This piece holds the front rubber blade of a floor robot's curved squeegee against its wall, and comes off when the blade is changed.

Datum: the centre of the squeegee's arc, and the underside of the beam from which everything hangs. Angles count from straight back.
- Wall: its concave face has a radius of 880 mm. It is 37 mm high and spans ±28.6°.
- Its tapped M4 holes are at 0, ±13 and ±26°, 18.5 mm below the beam.
- Blade: 3 mm thick, 49 mm high, ±29°, on that concave face. Its lowest 10 mm must stay free to bend.

Drag on the blade's edge is up to 100 N. The piece stands in dirty water and detergent. 300 a year.

The blade must be pressed evenly along its whole arc, so the strap takes the blade's own curve: it is rolled to an outer radius of 877 mm, which is the wall's 880 less 3 mm of rubber.

It is as high as the wall, 37 mm, so the rubber is gripped over the wall's full height and the lowest 12 mm hang free. It ends at ±28°, just inside the wall.

Five 4.5 mm holes match the tapped ones, about 200 mm apart. The drag is only 20 N a screw, so 1.52 mm sheet is enough, and it rolls easily. The blank is laser-cut flat with its holes, then rolled. Stainless 304, passivated, suits a part that is always wet and is unscrewed at each blade change, when paint would chip.

CAD program (CadQuery, mm):

```python
"""Front strap. The arc's centre lies at x = 468, y = 0, and straight back is -x; z = 0 is the beam's underside."""

import math
import cadquery as cq

SHEET = 1.52
CLEAR = {2.5: 2.9, 3: 3.4, 4: 4.5, 5: 5.5, 6: 6.6, 8: 9}
CHANNEL_H = 37
FRONT_ARC = (468, 880)
FRONT_BLADE = (3, 29)
STRAP_SCREWS_AT = (-26, -13, 0, 13, 26)


def round_about(r, angles, at=(0, 0)):
    return [(at[0] + r * math.cos(math.radians(a)), at[1] + r * math.sin(math.radians(a))) for a in angles]


UP = (0, 0, 1)


def band(arc, r0, r1, a0, a1):
    """A piece of a ring about an arc's centre; the angles count from straight back."""
    (p, q, r), (s, t, u) = (round_about(radius, (180 - a0, 180 - (a0 + a1) / 2, 180 - a1), (arc[0], 0)) for radius in (r0, r1))
    return cq.Workplane("XY").moveTo(*p).threePointArc(q, r).lineTo(*u).threePointArc(t, s).close()


def radial(arc, r, angle, z):
    """A plane that touches the arc, facing away from its centre."""
    x, y = round_about(r, [180 - angle], (arc[0], 0))[0]
    return cq.Plane(origin=(x, y, z), xDir=UP, normal=(x - arc[0], y, 0))


FRONT_STRAP_R = FRONT_ARC[1] - FRONT_BLADE[0]
arc = FRONT_ARC
r0 = FRONT_STRAP_R - SHEET
r1 = FRONT_STRAP_R
half = 28
height = CHANNEL_H
screws = STRAP_SCREWS_AT
d = CLEAR[4]

strip = band(arc, r0, r1, -half, half).extrude(-height)
for angle in screws:
    strip = strip.cut(cq.Workplane(radial(arc, r1 + 1, angle, -height / 2)).circle(d / 2).extrude(-10))

result = strip
```
